In a lathe's tool turret, this part clamps the tool disc by pulling its steel shaft, and lifts the disc about 7 mm so that it can index. It works in an iron cylinder of 140 mm bore; measured from the cylinder's floor with the disc clamped, the shaft's 70 mm shoulder lies at 6.9 mm, a lock nut of 70 mm outside diameter at 32.1 mm and the cylinder's cap at 33 mm, and between shoulder and nut the shaft is 55 mm thick and must turn freely in the part. Air at 6 bar (6.9 kN) and six springs (4.5 kN, 26 mm wide on a 112 mm circle) push it from the floor's side against the nut, air from the cap's side lifts it, O-rings of 131 × 5 and 54.5 × 3 mm seal it outside and on the shaft, and 600 are needed a year.

A steel shaft turns inside this piston while the piston itself slides in iron. Bronze runs against both, so no separate bushes are needed. It is turned from tube, and the bore is finished last with a fine boring cut; grinding would leave grit in the bronze, which would wear the shaft.

The shaft leaves 25.2 mm between shoulder and nut. At 25 mm wide, the piston has 0.2 mm of end play, so the shaft can turn. Pressed against the nut, it stands 0.9 mm clear of the cap. The clamping force bears on the nut with 11,400 / 1,468 mm², or about 8 MPa.

The outside is 139.9 mm and the bore 55.05 mm. The outer groove has a floor of 131.6 mm, which leaves 4.2 mm for the 5 mm cord, a squeeze of 16%. The inner groove is 59.8 mm across and leaves 2.4 mm for the 3 mm cord, or 20%. Both grooves lie in the middle of the width, with guiding lands on each side. The springs reach out to 138 mm and bear on the flat face.

CAD program (OpenSCAD, mm):

```openscad
// Turret piston. The cylinder's floor lies at x = 645 and its cap at x = 678;
// the piston is drawn with the disc clamped, in the middle of its end play.

$fn = 192;

PISTON_D = 140;
PISTON_X = [652, 677];
PISTON_SEAT_D = 55;

eps = 0.01;

a = PISTON_X[0];
b = PISTON_X[1];

// Cylinder of diameter d along the x axis, from x = from to x = to.
module disc(d, from, to) {
    translate([from, 0, 0])
        rotate([0, 90, 0])
            cylinder(d = d, h = to - from);
}

difference() {
    union() {
        disc(PISTON_D - 0.1, a, a + 9.55);
        disc(PISTON_D - 8.4, a + eps, b - eps);
        disc(PISTON_D - 0.1, b - 9.55, b);
    }

    // Seat bore and its inner groove
    disc(PISTON_SEAT_D + 0.05, a - eps, b + eps);
    disc(59.8, (a + b) / 2 - 2, (a + b) / 2 + 2);
}
```
